A carriage with a plasma head and its matcher is raised and lowered through 10 mm by a hand-turned screw, and this part joins the two. Measured up from the carriage's flat top on the screw's axis, the tip of the stainless M12 × 1 screw stands at 16 mm in the lowest setting and at 6 mm in the highest, with 50 mm of thread above it; the carriage has no hole there, only four M4 threads on a 32 mm circle. The load is a steady 160 N along the axis, which must not make the screw creep, in air with a trace of ozone; the matcher's case begins 30 mm from the axis, a collar on the screw stays 100 mm above the carriage, and 60 are needed a year.

The screw is stainless, and a stainless or aluminium nut could seize on it, so I turn this one from CuSn12 bronze.

The carriage is closed under the screw, so the nut has to stand on top and leave room for the tip. It is 40 mm high, with the thread in its upper 20 mm and a 14 mm clearance bore below. The tip never rises above 16 mm, so all 20 turns are engaged at every height. The pressure on them is 160 / (20 × π × 11.35 × 0.54) = 0.4 MPa, which means little wear. The lead angle is atan(1 / (π × 11.35)) = 1.6°, so ordinary friction holds the load.

The flange is 42 mm across and 6 mm thick, and the barrel 22 mm. A 7 mm M4 screw head on the 32 mm circle then has 1.5 mm to the barrel and 1.5 mm to the rim, and the flange stays 9 mm clear of the matcher.

The model, in build123d:

```python
"""Lift nut."""

import math
from build123d import *

CLEAR = {3: 3.4, 4: 4.5, 5: 5.5, 6: 6.6, 8: 9}  # clearance holes
LIFT_D = 12
LIFT_NUT_D = 42
LIFT_NUT_H = 40
LIFT_NUT_FLANGE = 6
LIFT_NUT_PCD = 32
LIFT_NUT_THREAD = 20
X = Vector(1, 0, 0)
Z = Vector(0, 0, 1)
UP = (Align.CENTER, Align.CENTER, Align.MIN)
CUT = Mode.SUBTRACT
BOTH = (-1, 1)


def at(point, out=Z, across=None):
    """A place whose z points along out. On an upright face its y points up."""
    out = Vector(out).normalized()
    if across is None:
        across = X if abs(out.Z) > 0.999 else Z.cross(out)
    return Plane(Vector(point), Vector(across), out).location


def corners(wide, high, z=0, middle=(0, 0)):
    return [(middle[0] + i * wide / 2, middle[1] + k * high / 2, z) for i in BOTH for k in BOTH]


def bolt_circle(d, z=0, middle=(0, 0)):
    return corners(d / math.sqrt(2), d / math.sqrt(2), z, middle)


def bosses(points, way, d, long, mode=Mode.ADD):
    with Locations(*[at(p, way) for p in points]):
        Cylinder(d / 2, long, align=UP, mode=mode)


def holes(points, way, d, deep):
    bosses(points, way, d, deep, CUT)


def outline(points):
    """A sketch through (x, y) or (x, y, corner radius)."""
    if sum(a[0] * b[1] - a[1] * b[0] for a, b in zip(points, points[1:] + points[:1])) < 0:
        points = points[::-1]
    with BuildSketch() as sketch:
        Polygon(*[p[:2] for p in points], align=None)
        for x, y, radius in [p for p in points if len(p) == 3]:
            fillet(sketch.vertices().sort_by_distance((x, y, 0))[0], radius)
    return sketch.sketch


def turned(profile, mode=Mode.ADD):
    """Revolves (radius, z) about z."""
    revolve(Plane.XZ * outline(profile), Axis.Z, mode=mode)


r = LIFT_D / 2
with BuildPart() as nut:
    turned([(r + 1, 0), (LIFT_NUT_D / 2, 0), (LIFT_NUT_D / 2, LIFT_NUT_FLANGE), (11, LIFT_NUT_FLANGE), (11, LIFT_NUT_H),
            (r, LIFT_NUT_H), (r, LIFT_NUT_H - LIFT_NUT_THREAD), (r + 1, LIFT_NUT_H - LIFT_NUT_THREAD)])
    holes(bolt_circle(LIFT_NUT_PCD), Z, CLEAR[4], LIFT_NUT_FLANGE)

result = nut.part
```
